A cart with a turntable rolls into a wet blasting chamber on two rails. Under each rail runs a beam across the chamber, which also holds up the edges of the loose floor panels.
- Datum: the middle of the beam's outer upper edge; x along it, y toward the chamber's middle.
- Wall pads, 160 x 60 x 5 mm, have their faces at x = ±513, with their upper edges level with the beam's top.
- The rail is 10 mm wide, centred on y = 25, and welded on top.
- The outer floor panel comes in to y = 18, the inner one out to y = 32. Both lie on top.
- The inner panel's flange hangs down from y = 55 inward.
- The worst wheel puts 0.9 kN anywhere along the rail.
- Slurry and glass beads run over everything and must not collect.
- 100 a year.

Span and wheel load come first. With 0.9 kN at the middle of 1026 mm the moment is 0.9 x 1026 / 4 = 231 N m. A 50 x 50 x 5 angle has 3.05 cm³, which would mean about 76 MPa if it were held sideways. It isn't, and an angle under an upright load also bends sideways. With 11.0 cm⁴ about both level and upright axes and a product of inertia of 6.4 cm⁴, the toe of the hanging leg sees nearly 100 MPa, before the welded rail adds its share. That leaves a good margin in 304, which also stands the wet abrasive without relying on paint.

The flat leg's width suits what lies on it. The rail takes the middle 10 mm and leaves 20 on each side. Each floor panel stops 2 mm short of the rail and so rests on 18 mm. The leg ends at y = 50, which keeps 5 mm from the inner panel's flange.

The other leg hangs down at the outer edge. Turned this way the angle has no trough, and slurry drips off it. A box section would carry more, but its ends would have to be sealed against slurry.

The bar is sawn square to fit between the pads, which spread its load over the thin walls.

The part in OpenSCAD (millimetres):

```openscad
// Bearer.

$fn = 96;

SHEET = 2; // thickness of the chamber's walls
HALF = 550; // half the width and depth over the posts
LIP = 30; // the walls stand this far behind the posts' faces
SHELL = HALF - LIP;
ROOM = SHELL - SHEET;
ANGLE = 50;
ANGLE_T = 5;
BEARER_PAD = [160, 60, 5]; // spreads a bearer's load over the wall

// An equal angle with its heel at the origin, one leg along +x and one hanging down.
module angle_section(leg, wall) {
    polygon([[0, 0], [0, -leg], [wall, -leg], [wall, -wall], [leg, -wall], [leg, 0]]);
}

leg = ANGLE;
wall = ANGLE_T;
length = 2 * (ROOM - BEARER_PAD[2]);

rotate([90, 0, 90])
    linear_extrude(height = length, center = true)
        angle_section(leg, wall);
```
